- Covers the left drive motor at the end of a moving gantry.
- Datum: the motor's upright axis, at the top of the saddle plate it stands on.
- Motor and reducer: 130 mm square, 266 mm high, plugs reaching 98 mm to the rear.
- Outboard: a sheet wall, inner face at 180 mm.
- Inboard: an aluminium pedestal, hollowed to a 14 mm wall, its inner face at 83 mm. It ends 155 mm ahead of the axis and is 112 mm high.
- In front: from 285 mm up, another hood, which ends 110 mm ahead of the axis; below that, a beam, which ends 171 mm ahead. An oil tube runs inboard just behind the beam, 235 mm up.
- Above: a cable tray, underside at 285 mm, front edge 80 mm ahead of the axis. Lines drop through its opening of 180 x 52 mm, centred 52 mm outboard and 82 mm to the rear.
- Below, at the rear: a bellows rises 5 mm above the saddle.
- The hood must come off with all lines connected.
- Shaken at 1 g; metal dust.
- 300 a year.

Lines that stay connected decide the shape. The hood draws off to the rear, so its top has a slot 186 mm wide that is open toward the front; the lines simply leave it.

One blank of 1.52 mm DC01, laser cut and folded, forms top, rear and inboard side, with a 73 mm lip down the outboard wall. The top lies directly under the tray, about 17 mm above the motor. The lower edge stays at least 20 mm above the saddle, clear of the bellows. The rear wall steps in by 28 mm near the bottom.

Screws in the outboard lip alone would let the inboard side swing when the gantry reverses. A tab therefore runs forward from that side onto the pedestal, where two M5 screws hold it. Two press nuts in the lip take screws through the outer wall, and two in the top take the tray's. The hood is powder coated white.

Metal dust would come in at four places. Ahead of the tray, the slot's mouth alone would lie open for 28 mm. A flat strip of the same coated sheet, 244 x 26 mm, covers it, held by two M5 screws in two more press nuts in the top. It is taken off first, from above, and frees the way for the lines.

An inboard side no longer than its bend would stop 28 mm short of the rear wall above the step. Below the bend it therefore runs 28 mm further back, which leaves slits of about 3 mm at most.

Ahead of that side, above the tab, 63 mm lie open to the beam, and the lower edge stands 21 mm above the saddle at that side and 24 mm at the rear, or 35 mm at the tab. Brush strips are pushed onto these edges after coating. Their bristles stand out 66 mm at the front edge, 26 mm along the lower edge and 36 mm under the tab, from the pedestal's end to the side, so they reach the beam and the saddle. They let the oil tube through and pass over the bellows when the hood draws off.

CAD program (build123d, mm):

```python
"""Left motor hood.

x = 0 is the machine's middle, y = 0 the gantry's front rail seat (the rear is +y), z = 0 the floor.
The motor's axis stands at x = -968, y = 370, and the saddle's top at z = 715. The hood is drawn at +x and mirrored last.
"""

from itertools import pairwise
from build123d import *

UP = (0, 0, 1)
DOWN = (0, 0, -1)
LEFT = (-1, 0, 0)
RIGHT = (1, 0, 0)
REAR = (0, 1, 0)


def grid(us, vs):
    return [(u, v) for u in us for v in vs]


def spots(way, level, points):
    """Places on the face that looks this way at this level; points give the other two coordinates."""
    k = [abs(w) for w in way].index(1)
    return [Plane((*p[:k], level, *p[k:]), x_dir=REAR if k == 0 else RIGHT, z_dir=way).location for p in points]


def raised(places, height):
    return [p * Pos(0, 0, height) for p in places]


SKIN, PAN, PLATE, BAR, STRAP, HEAVY = 1.52, 1.9, 3.04, 4.76, 6.35, 7.94  # sheet gauges
BEND = {SKIN: 1.6, PAN: 2, PLATE: 3.2, BAR: 5, STRAP: 8, HEAVY: 10}  # inside radius of each gauge
CLEAR = {3: 3.4, 4: 4.5, 5: 5.5, 6: 6.6, 8: 9, 10: 11}
CLINCH_HOLE = 6.4
RAILS = {  # width, height, waist, hole pitch, screw, counterbore depth, block top, gap, block width, length, steel length, hole pitches, thread depth
    30: dict(w=28, h=26, waist=20.5, pitch=80, screw=8, sink=12, top=45, gap=6, wide=60, long=97.4, steel=70, holes=(40, 40), deep=10),
    25: dict(w=23, h=22, waist=16.6, pitch=60, screw=6, sink=9, top=40, gap=5.5, wide=48, long=84, steel=58, holes=(35, 35), deep=8),
    20: dict(w=20, h=17.5, waist=14.6, pitch=60, screw=5, sink=8.5, top=30, gap=4.6, wide=44, long=77.5, steel=50.5, holes=(36, 32), deep=6),
}
Y_SEAT = 650
SADDLE_Z = Y_SEAT + RAILS[30]["top"]
SADDLE = 20
SADDLE_IN = 880
SADDLE_TOP = SADDLE_Z + SADDLE
PEDESTAL_IN = SADDLE_IN + 5
SIDE_X = 1150
MOTOR_HOOD = ((262, 1000), (525, 1000), (525, 797), (497, 797), (497, 739))
HOOD_TAB_Y, HOOD_TAB_Z, HOOD_TAB_SCREWS = 105, (750, 822), grid((120, 180), [805])  # a motor hood's inner side is screwed to the pedestal
SOCKET = (120, 60)
Y_TRAY_Z = (190, 275)
Y_CHAIN_Z = Y_TRAY_Z[0] + PAN + SOCKET[1] / 2
Y_CHAIN_R = 282
TOW_X = 1122
TOW_WIDE = 46
TOW_TOP = Y_CHAIN_Z + 2 * Y_CHAIN_R - SOCKET[1] / 2
X_TRAY_HOLE = (1020, 452, 180, 52)


def block(xs, ys, zs, mode=Mode.ADD):
    with Locations((sum(xs) / 2, sum(ys) / 2, sum(zs) / 2)):
        Box(*(abs(b - a) for a, b in (xs, ys, zs)), mode=mode)


def rod(d, low, high, places=(Pos(),), mode=Mode.ADD):
    with Locations(*raised(places, (low + high) / 2)):
        Cylinder(d / 2, abs(high - low), mode=mode)


def bore(places, d, depth):
    rod(d, -depth, 0, places, Mode.SUBTRACT)


def outline(plane, corners, rounds=None):
    with BuildSketch(plane) as sketch:
        with BuildLine():
            Polyline(*corners, close=True)
        make_face()
        for corner, radius in (rounds or {}).items():
            fillet(sketch.vertices().sort_by_distance((*corner, 0))[0], radius)
    return sketch.sketch


def rounded(plane, us, vs, radius):
    with BuildSketch(plane) as sketch:
        with Locations((sum(us) / 2, sum(vs) / 2)):
            RectangleRounded(abs(us[1] - us[0]), abs(vs[1] - vs[0]), radius)
    return sketch.sketch


def span(middle, size):
    return (middle - size / 2, middle + size / 2)


def across(x=0.0):
    """The (y, z) plane at x."""
    return Plane.YZ.offset(x)


def along(y=0.0):
    """The (x, z) plane at y."""
    return Plane.XZ.offset(-y)


def level(z=0.0):
    return Plane.XY.offset(z)


def inset(corners, distance):
    """The line that runs at this distance to the left of the corners."""
    points = [Vector(*c) for c in corners]
    normals = [Vector(a.Y - b.Y, b.X - a.X).normalized() for a, b in pairwise(points)]
    moved = [p + (m + n) * (distance / (1 + m.dot(n))) for p, m, n in zip(points, [normals[0], *normals], [*normals, normals[-1]])]
    return [(p.X, p.Y) for p in moved]


def folded(plane, corners, t, radius=None):
    """The section of a bent sheet: corners of one face, with the metal to their left (t > 0) or right (t < 0)."""
    radius, other, rounds = radius or BEND[abs(t)], inset(corners, t), {}
    for a, b, c, twin in zip(corners, corners[1:], corners[2:], other[1:]):
        outside = ((b[0] - a[0]) * (c[1] - b[1]) - (b[1] - a[1]) * (c[0] - b[0])) * t > 0
        rounds[b], rounds[twin] = radius + abs(t) * outside, radius + abs(t) * (not outside)
    return outline(plane, [*corners, *other[::-1]], rounds)


def flange(a, b, out, inward, t, long, angle=90, flare=(0, 0)):
    """Bends a flange off the edge a-b of a sheet's outer face."""
    a, b, out, inward = Vector(a), Vector(b), Vector(out).normalized(), Vector(inward).normalized()
    way = (b - a).normalized()
    hinge = Axis(a + inward * (BEND[t] + t), out.cross(inward))
    edge = Face(Wire.make_polygon([a, b, b + inward * t, a + inward * t]))
    revolve(edge, hinge, angle)
    leg = Face(Wire.make_polygon([a, b, b + out * long + way * flare[1], a + out * long - way * flare[0]]))
    extrude(leg.rotate(hinge, angle), amount=t, dir=inward.rotate(Axis((0, 0, 0), hinge.direction), angle))


def knee(t):
    """The outside radius of a bend."""
    return BEND[t] + t


def window(plane, us, vs, radius=5, depth=8):
    extrude(rounded(plane, us, vs, radius), amount=depth, both=True, mode=Mode.SUBTRACT)


def flat(points, z=0.0):
    return spots(UP, z, points)


HOOD_SCREWS, HOOD_SIDE_SCREWS = grid((905, 1129), [330]), grid((300, 430), [940])
STRIP_SCREWS = grid((905, 1129), [276])  # hold the loose strip that shuts the slot's mouth ahead of the tray


def drive_hood(side):
    """Draws off to the rear; its slot passes the lines that come down from the cable tray."""
    k, (front, top), rear = knee(SKIN), MOTOR_HOOD[0], MOTOR_HOOD[1][0]
    inner, outer, (x, y, long, wide) = PEDESTAL_IN - SKIN + k, SIDE_X - SKIN, X_TRAY_HOLE
    with BuildPart() as hood:
        extrude(folded(across(inner), list(MOTOR_HOOD), -SKIN), amount=outer - inner, dir=RIGHT)
        block((outer - k, outer), (front, rear - 58), (top - SKIN, top), Mode.SUBTRACT)
        flange((inner, front, top), (inner, rear - 30, top), LEFT, DOWN, SKIN, top - MOTOR_HOOD[-1][1])
        block((PEDESTAL_IN - SKIN, PEDESTAL_IN), (rear - 40, rear - 2), (MOTOR_HOOD[2][1] + 2, top - k - 1))  # below its bend, the side runs back to the rear wall above the step
        extrude(rounded(across(PEDESTAL_IN), (HOOD_TAB_Y, front + 10), HOOD_TAB_Z, 5), amount=SKIN, dir=LEFT)
        bore(spots(RIGHT, PEDESTAL_IN, HOOD_TAB_SCREWS), CLEAR[5], SKIN)
        flange((outer - k, front, top), (outer - k, rear - 60, top), RIGHT, DOWN, SKIN, 70)
        window(level(top), span(x, long + 6), (front - 20, y + wide / 2 + 3), 15)
        if side > 0:
            window(along(MOTOR_HOOD[-1][0]), (TOW_X - TOW_WIDE / 2 - 4, SIDE_X + 10), (SADDLE_TOP, TOW_TOP + 4))  # right-hand hood only: clears a bracket on its saddle
        bore(flat(HOOD_SCREWS + STRIP_SCREWS, top) + spots(RIGHT, outer, HOOD_SIDE_SCREWS), CLINCH_HOLE, SKIN)
    return hood.part


result = mirror(drive_hood(-1), Plane.YZ)
```
